Two of these wheels drive a welding carriage along its steel rail and keep it straight: 400 a year. Sizes across run outward from the face of the axle's bearing.

The axle stands 37.5 mm above the rail's top. Its 12 mm seat ends at 17.5 mm, followed by an M8 thread with a nut and a 21 mm washer. A 4 × 4 × 12 key, centred at 9 mm, stands 1.5 mm out of the seat. The wheel locates on the bearing's inner ring, 15 mm bore and 20.4 mm outside.

The rail has a groove 8 mm wide and 2.5 mm deep, centred at 8 mm. Its flat outer land runs from 12 to 26 mm.

One wheel may carry 130 N and pass on 2.2 N m before it slips. The body leaves a radius of 41 mm round the axle. Expect grit, spatter and damp shops.

Load and guidance are separated. A 75 mm tread, set by the axle's height, rolls on the land. Beside it a rim 7.2 mm wide runs in the groove with 0.4 mm of play on each side. The rim is 2 mm higher than the tread and so stays 0.5 mm off the groove's floor; the tread always carries.

The wheel is turned from C45 and zinc plated. Rim and bore are cut in one chucking, so they run true to each other.

A 20 mm hub end meets only the bearing's inner ring. The hub is 18.5 mm long, 1 mm more than the axle's seat, so the nut clamps the wheel and not the axle's shoulder. The outer face is dished by 4.5 mm, which brings washer and nut inward.

The keyway is broached through, 4 mm wide. At 2.2 N m the key carries 2200 / 6 = 370 N on about 12 mm², or 31 MPa.

CAD program (build123d, mm):

```python
"""Drive wheel."""

from math import acos, pi, sin, tan
from build123d import *

LEAD_IN = 0.4
GAUGE, GROOVE_W, GROOVE_DEPTH = 180, 8, 2.5
WHEEL_D = 75
KEY_W = 4
KEYWAY_TO = 7.8
WELL_Y = 82
WHEEL_HUB_Y = 100.5
RIM_Z, RIM_W, TREAD_R, WHEEL_FACE, WHEEL_HUB = GAUGE / 2 - WELL_Y, GROOVE_W - 0.8, WHEEL_D / 2, 23, WHEEL_HUB_Y - WELL_Y
RIM_R = TREAD_R + GROOVE_DEPTH - 0.5
WHEEL_PROFILE = [(6, LEAD_IN), (6 + LEAD_IN, 0), (10, 0), (10, RIM_Z - RIM_W / 2),
                 (RIM_R - 0.5, RIM_Z - RIM_W / 2), (RIM_R, RIM_Z - RIM_W / 2 + 0.5),
                 (RIM_R, RIM_Z + RIM_W / 2 - 0.5), (RIM_R - 0.5, RIM_Z + RIM_W / 2),
                 (TREAD_R, RIM_Z + RIM_W / 2), (TREAD_R, WHEEL_FACE - 1),
                 (TREAD_R - 1, WHEEL_FACE), (28, WHEEL_FACE), (25, WHEEL_HUB), (6 + LEAD_IN, WHEEL_HUB), (6, WHEEL_HUB - LEAD_IN)]


def corners(points):
    """For each corner of an outline: where its arc starts, its middle, where it ends, and its radius (negative if it turns right)."""
    out = []
    for before, here, after in zip(points[-1:] + points[:-1], points, points[1:] + points[:1]):
        p, r = Vector(*here[:2]), here[2] if len(here) > 2 else 0
        u, v = (Vector(*before[:2]) - p).normalized(), (Vector(*after[:2]) - p).normalized()
        half = acos(max(-1, min(1, u.dot(v)))) / 2
        if r and half < pi / 2 - 1e-6:
            out.append((p + u * (r / tan(half)), p + (u + v).normalized() * (r / sin(half) - r), p + v * (r / tan(half)), r if v.cross(u).Z > 0
                        else -r))
        else:
            out.append((p, p, p, 0))
    return out


def outline(points):
    """The face inside an outline, on the XY plane and looking up."""
    if sum(a[0] * b[1] - a[1] * b[0] for a, b in zip(points, points[1:] + points[:1])) < 0:
        points = points[::-1]
    turns, edges = corners(points), []
    for (start, middle, end, r), following in zip(turns, turns[1:] + turns[:1]):
        if r:
            edges.append(Edge.make_three_point_arc(start, middle, end))
        if (following[0] - end).length > 1e-6:
            edges.append(Edge.make_line(end, following[0]))
    return Face(Wire(edges))


def turned(profile):
    with BuildPart() as p:
        revolve(outline(profile).moved(Plane.XZ.location), Axis.Z)
    return p.part


def block(x0, x1, y0, y1, z0, z1):
    return Solid.make_box(x1 - x0, y1 - y0, z1 - z0, Plane((x0, y0, z0)))


def keyway(z0, z1, width=KEY_W):
    return block(0, KEYWAY_TO, -width / 2, width / 2, z0, z1)


with BuildPart() as p:
    add(turned(WHEEL_PROFILE))
    add(keyway(0, WHEEL_HUB), mode=Mode.SUBTRACT)

result = p.part
```
